- Gives an oil seal a running track on a motor shaft that is thinner than the seal, and spaces the pinion from the shaft's shoulder.
- Shaft: 14 mm, ground. Its shoulder is the datum, with a flat out to 16 mm diameter. An undercut in front of it, 13.6 mm in diameter and 2 mm wide, keeps the corner free.
- Pinion: its inner face stands 15.5 mm from the shoulder. An end bolt clamps pinion and sleeve against the shoulder with about 3 kN.
- Lip seal: for a 30 mm track, lying 4 to 11 mm from the shoulder. The seal comes over the pinion end at assembly.
- 1,370 rpm, both directions.
- Gear oil on the pinion side, which must not creep along the shaft into the motor.
- 6,000 needed each year.

Oil could pass in two places here: under the seal's lip and along the shaft. The 30 mm outside is plunge ground, which leaves no spiral marks that would pump oil past the lip in one direction of rotation. The bore is 14.03 mm, and its 0.03 mm gap is filled with retaining compound. That holds the sleeve and closes the path along the shaft.

C45 is turned and reamed from bar. The clamp load presses the sleeve on the narrow shoulder with 3,000 N / 47 mm² = 64 MPa, which this steel bears untreated. The lip's track needs more: at least 45 HRC, where untreated C45 has less than 20 and the lip would wear a groove in it. So the outside must be induction hardened to about 55 HRC, 1 mm deep, before it is ground.

The length of 15.5 mm sets the pinion's place. At the pinion end a 30 degree cone, 2.5 mm long, starts at 27.1 mm. The lip rides up it instead of catching on an edge. The cone ends 2 mm short of the seal's working place.

The part in FreeCAD (millimetres):

```python
"""Sleeve, along z from its pinion end; the shaft's shoulder is at z = 15.5."""

import FreeCAD as App
import Part
from FreeCAD import Vector
from math import radians, tan

EDGE = 0.5
GLUE_GAP = 0.03
LIP_ANGLE = 30
LIP_LEAD = 2.5
SHAFT_D = 14
SLEEVE_BORE = SHAFT_D + GLUE_GAP
SLEEVE_D = 30
SLEEVE_W = 15.5


def lean(depth, draft):
    """How far a cone that leans by draft degrees from the axis falls away over this depth."""
    return abs(depth) * tan(radians(draft))


SLEEVE_OUTLINE = [
    (SLEEVE_BORE, 0),
    (SLEEVE_D - 2 * lean(LIP_LEAD, LIP_ANGLE), 0),
    (SLEEVE_D, LIP_LEAD),
    (SLEEVE_D, SLEEVE_W - EDGE),
    (SLEEVE_D - 2 * EDGE, SLEEVE_W),
    (SLEEVE_BORE, SLEEVE_W),
]


def revolved(outline):
    """Revolves (diameter, z) points about z."""
    points = [Vector(d / 2, 0, z) for d, z in outline]
    section = Part.Face(Part.makePolygon(points + points[:1]))
    return section.revolve(Vector(0, 0, 0), Vector(0, 0, 1), 360)


sleeve = revolved(SLEEVE_OUTLINE)

result = sleeve
Part.show(result)
```
